- The oval core of a strain wave reducer's wave generator. Datum: its face toward the coupling disc, 0, positive toward the motor.
- Carries a flexible ball bearing, bore 35.6 mm when round, from 0 to 7, and must spring it 0.5 mm out on one axis and 0.5 mm in on the other. The coupling disc stops the bearing at 0; nothing else stops it at 7.
- Driven by two lugs of the disc, 5.975 mm wide, 4.5 mm long and 2.2 mm high, on a 27.5 mm circle.
- Surrounds a 20 mm hub but must be free to move 0.25 mm sideways on it, to centre itself in the teeth.
- A 28 mm shim on the hub, with its near face at 4.8, retains the cam, with 0.2 mm of end float. The motor's parts begin at 8.
- 2.7 N m at worst, 6,500 rpm at most, greased. 5,000 a year.

A half-millimetre lift on a 35.6 mm bore, with 0.02 mm added for a press fit, makes an oval of 36.62 x 34.62 mm. It is milled in the same holding as the slot, so the two keep their angle and centre. The steel is 42CrMo4 bar that comes quenched and tempered, which saves a hardening that could distort the oval.

The lugs run in one slot, 6 mm wide and 2.5 mm deep, ground on its flanks. It runs along the short axis, where the bearing carries no load.

A bore of 20.5 mm gives the 0.25 mm of float all round. From the motor side a 30 mm recess sinks the shim, with its floor at 4.6 for the end float. That leaves 2.1 mm of steel under the slot. A round lip, 38 mm across and 0.6 mm thick, stops the bearing on the motor side and ends at 7.6.

The model, in CadQuery:

```python
"""Cam. The coupling's slot lies on the short axis, where the bearing carries no load.

The face toward the coupling disc, the brief's 0, is at z = 5 here, and z runs away from the motor: the brief's lengths are 5 - z.
"""

import cadquery as cq

LEAD = 0.3  # lead-in of small seats
MODULE = 0.5
LIFT = MODULE  # the cam lifts the cup's rim so far on its long axis
PILOT_H = 3
CAM_D, CAM_Z, CAM_W = 35.6, -2, 7  # the round size of the bearing's bore, and the cam's place and width
CAM_OVER = 0.02  # press fit in the bearing, which takes up the bearing's radial play
LIP_D, LIP_T = 38, 0.6  # takes the bearing's thrust toward the input, as the coupling disc does toward the output
CAM_BORE, CAM_RECESS_D = 20.5, 30  # the cam floats 0.25 on the hub
SLOT_W = 6
SLOT_H = 2.5
CLIP_EDGE = 1.5
CLIP_T = 1.2
SHIM_T = 0.5
END_FLOAT = 0.2  # leaves the coupling free to slide; a shim of another thickness sets it
HUB_Z = -PILOT_H  # the hub's end toward the motor, where the motor's parts begin
LIP_Z = CAM_Z - LIP_T
CLIP_Z = HUB_Z + CLIP_EDGE
SHIM_Z = CLIP_Z + CLIP_T
CAM_RECESS_Z = SHIM_Z + SHIM_T + END_FLOAT
DISC_Z = CAM_Z + CAM_W


def half_section(*corners):
    """A profile to revolve, through corners given as (diameter, length)."""
    return cq.Workplane("XZ").polyline([(d / 2, z) for d, z in corners]).close()


def oval(d):
    """Half axes of a ring of diameter d once it sits on the cam."""
    return d / 2 + LIFT, d / 2 - LIFT


cam = (
    cq.Workplane("XY", origin=(0, 0, CAM_Z))
    .ellipse(*oval(CAM_D + CAM_OVER))
    .extrude(CAM_W)
    .faces(">Z")
    .edges()
    .chamfer(LEAD)
)
lip = cq.Workplane("XY", origin=(0, 0, LIP_Z)).circle(LIP_D / 2).extrude(LIP_T)

# the bore and its recess, with their lead-ins
bore = half_section(
    (0, LIP_Z),
    (CAM_RECESS_D + 2 * LEAD, LIP_Z),
    (CAM_RECESS_D, LIP_Z + LEAD),
    (CAM_RECESS_D, CAM_RECESS_Z),
    (CAM_BORE + 2 * LEAD, CAM_RECESS_Z),
    (CAM_BORE, CAM_RECESS_Z + LEAD),
    (CAM_BORE, DISC_Z - LEAD),
    (CAM_BORE + 2 * LEAD, DISC_Z),
    (0, DISC_Z),
).revolve(360, (0, 0, 0), (0, 1, 0))

slot = cq.Workplane("XY", origin=(0, 0, DISC_Z)).rect(SLOT_W, LIP_D).extrude(-SLOT_H)

result = cam.union(lip).cut(bore).cut(slot)
```
